A bench control cabinet, 400 wide, 200 deep and 300 high, needs its back, sides and door frame edges; 100 a year. Inside, 45 W must escape without a fan. Datum: lower left front corner. Right side, y/z: round sockets of 20 at 64/80, 16 at 100/80 and 28 at 66/33; 17 mm hexagon pipes at 165/44 and 165/90; bulkheads M14 at 140/105, M16 at 110/44 and 135/70; a gauge fitting, 14 across, at 128/226; M4 hanger screws at 116/264 and 140/264; M4 earth screws at 29/186 and 29/15. Left side: a mains inlet, 28 × 48, at 163/46 with M4 screws 20 before and behind; M4 cable clips at 113/165 and 113/110. Back: a mounting plate on M4 standoffs at x 28 and 362, z 23 and 277. Top and bottom sheets, 1.5 thick, are welded on.

One blank of 1.5 mm DC01 makes back, sides and both door jambs, so the long corners are folds and need no weld. The jambs are 11 mm wide and are folded before the sides, while the press brake can still reach them. The shell is 297 mm high, which leaves 1.5 mm at each end for the welded sheets. Powder coating finishes it.

Every opening is cut by laser in the flat, so the long list of holes needs no drilling. Sockets and bulkheads get 0.5 mm of play, and the hexagon pipes get 21 mm holes that pass their corners. Threads don't hold in 1.5 mm sheet. The hanger's holes are therefore 5.4 mm for clinch nuts, and the mounting plate's 7.1 mm for clinch standoffs.

The heat leaves by convection: nine slots of 64 × 4 mm low on the left side let air in, and nine more near the top let it out.

The model, in CadQuery:

```python
"""Cabinet shell. Back, sides and door jambs."""

import cadquery as cq

SIDES = (1, -1)  # right, left
CLEARANCE = {3: 3.4, 4: 4.5, 5: 5.5, 6: 6.6, 8: 9}
CAB_W, CAB_D, CAB_H, CAB_T = 400, 200, 300, 1.5
JAMB = 11
LOOM_CLIP_Y = 113
LOOM_CLIP_Z = (165, 110)
EARTH_SCREWS = [(29, 186), (29, 15)]  # y, z on the right side
SENSOR_SOCKET, PEDAL_SOCKET, HEATER_SOCKET = (64, 80), (100, 80), (66, 33)
SMALL_SOCKET, LARGE_SOCKET = {"thread": 20, "flange": 34}, {"thread": 28, "flange": 43}
TWO_PIN_SOCKET = {"thread": 16, "flange": 34}  # the pedal's plug fits no other socket
SENSING_BULKHEAD, PUMP_BULKHEAD, VENT_BULKHEAD = (140, 105), (110, 44), (135, 70)
GAS_Y = 165
GAS_Z = (44, 90)
EXTENSION_HOLE_D = 21
INLET_AT = (163, 46)
INLET_CUT = (28, 48)
INLET_SCREW = 20
VENT_Y, VENT_Z, VENT_SIZE, VENT_PITCH, VENTS = 66, (80, 220), (64, 4), 12, 9  # air in below and out above, for 45 W of losses; on the left side
PANEL_SCREWS = [(x, z) for x in (28, 362) for z in (23, 277)]
REGULATOR_Y = 128
REGULATOR_Z = 226
NECK_Z = 22
HANGER_SCREW_Y = (-12, 12)
HANGER_SCREW_Z = 16

right = [(at, CLEARANCE[4]) for at in EARTH_SCREWS]
right += [(SENSOR_SOCKET, SMALL_SOCKET["thread"] + 0.5), (PEDAL_SOCKET, TWO_PIN_SOCKET["thread"] + 0.5), (HEATER_SOCKET, LARGE_SOCKET["thread"] + 0.5)]
right += [((GAS_Y, z), EXTENSION_HOLE_D) for z in GAS_Z] + [(SENSING_BULKHEAD, 14.5), (PUMP_BULKHEAD, 16.5), (VENT_BULKHEAD, 16.5), ((REGULATOR_Y, REGULATOR_Z), 16)]
right += [((REGULATOR_Y + y, REGULATOR_Z + NECK_Z + HANGER_SCREW_Z), 5.4) for y in HANGER_SCREW_Y]  # M4 clinch nuts

# Folded sheet: the inside radius is one thickness
middle = (CAB_W / 2, CAB_D / 2, CAB_H / 2)
inside = (
    cq.Workplane("XY", origin=middle)
    .box(CAB_W - 2 * CAB_T, CAB_D - 2 * CAB_T, CAB_H)
    .edges("|Z")
    .fillet(CAB_T)
)
doorway = cq.Workplane("XY", origin=(CAB_W / 2, 0, CAB_H / 2)).box(CAB_W - 2 * JAMB, 2 * JAMB, CAB_H)
part = (
    cq.Workplane("XY", origin=middle)
    .box(CAB_W, CAB_D, CAB_H - 2 * CAB_T)
    .edges("|Z")
    .fillet(2 * CAB_T)
    .cut(inside)
    .cut(doorway)
)

for at, d in right:
    part = part.cut(cq.Workplane("YZ", origin=(CAB_W, 0, 0)).moveTo(*at).circle(d / 2).extrude(-CAB_T))

inlet = cq.Workplane("YZ").center(*INLET_AT).rect(*INLET_CUT).extrude(CAB_T).edges("|X").fillet(1)
left_screws = (
    cq.Workplane("YZ")
    .pushPoints(
        [(INLET_AT[0] + s * INLET_SCREW, INLET_AT[1]) for s in SIDES]
        + [(LOOM_CLIP_Y, z) for z in LOOM_CLIP_Z]
    )
    .circle(CLEARANCE[4] / 2)
    .extrude(CAB_T)
)
part = part.cut(inlet).cut(left_screws)

for z in VENT_Z:
    vents = (
        cq.Workplane("YZ", origin=(0, VENT_Y, z))
        .rarray(1, VENT_PITCH, 1, VENTS)
        .slot2D(*VENT_SIZE)
        .extrude(CAB_T)
    )
    part = part.cut(vents)

panel_holes = (
    cq.Workplane("XZ", origin=(0, CAB_D, 0))
    .pushPoints(PANEL_SCREWS)
    .circle(7.1 / 2)  # M4 clinch standoffs
    .extrude(CAB_T)
)
part = part.cut(panel_holes)

result = part
```
